- Closes a tube rotor against aerosols at 14,000 rpm. A captive knob pulls it down with up to 0.7 kN and turns while the lid stands still.
- Datum: spin axis, and a plane 5 mm below the rotor rim's top.
- Rim: 157.4 mm inside, 161.8 mm outside. At its foot a 45° cone widens from 161.8 mm at height 0.7 to 163.8 mm at −0.3; the lid must centre there.
- Rim seal: O-ring 150 × 2.5, squeezed to 2 mm on the rim's top; it must stay in the lid.
- Knob: 35 mm sleeve; 48 mm collar with its underside at 10.8, on a washer 48 × 1.6; inside the washer an O-ring 35 × 2, squeezed to 1.6 mm, seals the collar to the lid; retaining ring 39 mm across, top at 4.75. Grip 59.5 mm across from 13.5 up.
- Tube rims: radius 66.5, height −3, tilted 45°; leave 10 mm for caps.
- Balance G2.5, 121 °C steam, 1,500 a year.

Spin sets the material: a free aluminium ring at the lid's 83.3 mm radius sees about 42 MPa, easy for 7075-T6. The lid is cut from a slice of bar. The underside is turned first, while the slice is stiff, and then the top, down to a wall of about 2 mm, and 1.4 mm at the thinnest, over the outer corner of the rim's groove.

The skirt has 0.2 mm play a side, too much for balance, so a 0.5 mm chamfer at its mouth lands on the rim's cone and centres it. The groove's ceiling at 7 mm leaves 2 mm over the rim for the seal. A side groove 0.5 mm deep in the lip holds the ring, stretched 4%, when the lid is off.

At the centre, a recess 1.3 mm deep keeps the washer in place. The hub's underside at 5.5 mm gives the knob 0.75 mm of float, less than the recess is deep. The hub is thick enough to take the balancing cut.

The top is dished round the knob for fingers, and the crown rises over the caps. Hard anodising follows.

The model, in CadQuery:

```python
"""Lid."""

import math
import cadquery as cq

EDGE, CORNER = 0.3, 0.5  # broken edges, and the inside corners that a turning tool leaves
SHOULDER_Z = 35.7
RIM_R, RIM_IN_R, RIM_Z, RIM_CONE = 80.9, 78.7, 41, 1  # the cone at the rim's foot centres and stops the lid
RIM_GLAND = 2
LID_R, SKIRT_H, FLANGE_R, FLANGE_H = 83.3, 7.3, 78.5, 9.3
CROWN_R, CROWN_H, DISH_R, DISH_FLOOR_R, DISH_H, DISH_FILLET = 64, 17, 59, 38, 10.5, 10
LID_WALL, LID_HUB_R, LID_HUB_H, LID_BORE_D, LIP_FILLET = 2, 28, 5.5, 35.2, 8.5  # the hub's underside takes the balancing cut
RIM_PLAY, SKIRT_CONE, LIP_R, LIP_H, GROOVE_ROUND = 0.2, 0.5, 76, 3.5, 0.8  # the groove that takes the rim
UNDERCUT, UNDERCUT_W = 0.5, 2.3  # a side groove in the lip holds the rim seal
RECESS_D = 48.5
RECESS_H = 9.2
RECESS_CORNER = 0.3
SKIRT_IN_R, LIP_OUT_R = RIM_R + RIM_PLAY, RIM_IN_R - RIM_PLAY
CLOSED_Z = SHOULDER_Z + RIM_CONE - RIM_PLAY - SKIRT_CONE  # the skirt's edge on the closed rotor, cone on cone
GROOVE_H = RIM_Z - CLOSED_Z + RIM_GLAND


def corner(point):
    """Selects the vertex of the sketch that lies at this point."""
    return cq.selectors.NearestToPointSelector((*point, 0))


def lid_section():
    drop = CROWN_H - FLANGE_H
    dome = ((FLANGE_R - CROWN_R) ** 2 + drop**2) / (2 * drop)

    def dome_point(x, radius):
        """The point at x on an arc about the dome's centre."""
        return x, CROWN_H - dome + math.sqrt(radius**2 - (x - CROWN_R) ** 2)

    lip_top = dome_point(LIP_R, dome - LID_WALL)
    outline = (
        cq.Workplane("XY")
        .moveTo(*lip_top)
        # lip and groove
        .lineTo(LIP_R, LIP_H)
        .lineTo(LIP_OUT_R, LIP_H)
        .lineTo(LIP_OUT_R, GROOVE_H - UNDERCUT_W)
        .lineTo(LIP_OUT_R - UNDERCUT, GROOVE_H - UNDERCUT_W)  # side groove for the rim seal
        .lineTo(LIP_OUT_R - UNDERCUT, GROOVE_H)
        .lineTo(SKIRT_IN_R, GROOVE_H)
        # skirt and flange
        .lineTo(SKIRT_IN_R, 0)
        .lineTo(LID_R, 0)
        .lineTo(LID_R, SKIRT_H)
        .lineTo(FLANGE_R, FLANGE_H)
        .threePointArc(dome_point((FLANGE_R + CROWN_R) / 2, dome), (CROWN_R, CROWN_H))
        # top
        .lineTo(DISH_R, CROWN_H)
        .lineTo(DISH_FLOOR_R, DISH_H)
        .lineTo(RECESS_D / 2, DISH_H)
        .lineTo(RECESS_D / 2, RECESS_H)
        .lineTo(LID_BORE_D / 2, RECESS_H)
        # underside
        .lineTo(LID_BORE_D / 2, LID_HUB_H)
        .lineTo(LID_HUB_R, LID_HUB_H)
        .lineTo(DISH_R, CROWN_H - LID_WALL)
        .lineTo(CROWN_R, CROWN_H - LID_WALL)
        .threePointArc(dome_point((CROWN_R + LIP_R) / 2, dome - LID_WALL), lip_top)
        .close()
    )
    section = cq.Sketch().face(outline.val())

    for point, radius in (
        ((DISH_R, CROWN_H), DISH_FILLET),
        ((DISH_FLOOR_R, DISH_H), DISH_FILLET),
        ((DISH_R, CROWN_H - LID_WALL), DISH_FILLET),
        (lip_top, LIP_FILLET),
        ((SKIRT_IN_R, GROOVE_H), GROOVE_ROUND),
        ((FLANGE_R, FLANGE_H), CORNER),
        ((RECESS_D / 2, RECESS_H), RECESS_CORNER),
    ):
        section = section.reset().vertices(corner(point)).fillet(radius)

    for point, length in (
        ((SKIRT_IN_R, 0), SKIRT_CONE),
        ((LIP_OUT_R, LIP_H), SKIRT_CONE),
        ((LID_R, 0), EDGE),
        ((LIP_R, LIP_H), EDGE),
        ((LID_BORE_D / 2, LID_HUB_H), EDGE),
        ((LID_BORE_D / 2, RECESS_H), EDGE),
    ):
        section = section.reset().vertices(corner(point)).chamfer(length)

    return section.reset()


result = cq.Workplane("XZ").placeSketch(lid_section()).revolve(360, (0, 0, 0), (0, 1, 0))
```
